When a circuit breaker is taken out of its cabinet, a transfer trolley docks at the front. Two pins on the trolley enter the cabinet's crossbar and keep the two in line while the breaker rolls across. The trolley stands on its own wheels, so the pins only locate it. Design what receives one pin behind the crossbar.

- The crossbar is 2 mm sheet with a 22 mm hole for the pin.
- Two 6.6 mm holes lie level with it, 26 mm to either side, for M6 × 12 button-head screws put in from the front.
- The pin reaches up to 20 mm behind the sheet.
- The sheet alone would be dented by a trolley that arrives askew.
- Indoors, handled roughly; 3,000 a year.

A pin that arrives askew needs a long bore, not a sheet edge, so the part is a solid block: 70 × 35 × 25 mm, sawn from bright flat S235 bar, drilled, milled, tapped and blackened. Bar stock gives the long faces without machining.

The bore is 22 mm, as in the crossbar, and 21 mm deep, which takes the pin's full 20 mm. It is blind: the 4 mm floor stops a pin that comes too far and keeps it out of the cabinet. The point of a 22 mm drill is 6.6 mm long and would break through that floor, so the bore is drilled only 14 mm deep at full width, then finished flat to 21 mm with an end mill.

Two M6 threads run right through at 26 mm from the middle. The screws pass 2 mm of sheet and hold in 10 mm of thread. Between bore and thread 26 − 11 − 3 = 12 mm of steel remains.

The part in build123d (millimetres):

```python
"""Trolley socket."""

from build123d import *

def both(half, middle=0):
    return middle - half, middle + half


def grid(us, vs):
    return [(u, v) for u in us for v in vs]


X, Y, Z = Vector(1, 0, 0), Vector(0, 1, 0), Vector(0, 0, 1)
CUT = Mode.SUBTRACT
TROLLEY_SCREW = 26
TROLLEY_PIN = 22


def across(axis, level=0):
    return Plane.YZ.offset(level) if axis == X else Plane.XZ.offset(-level) if axis == Y else Plane.XY.offset(level)


def block(xs, ys, zs, mode=Mode.ADD):
    with Locations(tuple(sum(span) / 2 for span in (xs, ys, zs))):
        Box(*(abs(b - a) for a, b in (xs, ys, zs)), mode=mode)


def rod(axis, span, d, centres=((0, 0),), mode=Mode.ADD):
    with BuildSketch(across(axis, span[0])) as section:
        with Locations(*centres):
            Circle(d / 2)
    extrude(section.sketch, span[1] - span[0], dir=axis, mode=mode)


with BuildPart() as socket:  # takes a locating pin of the transfer trolley
    block(both(35), both(17.5), (-25, 0))
    rod(Z, (-21, 0), TROLLEY_PIN, mode=CUT)
    rod(Z, (-25, 0), 6, grid(both(TROLLEY_SCREW), [0]), CUT)

result = socket.part
```
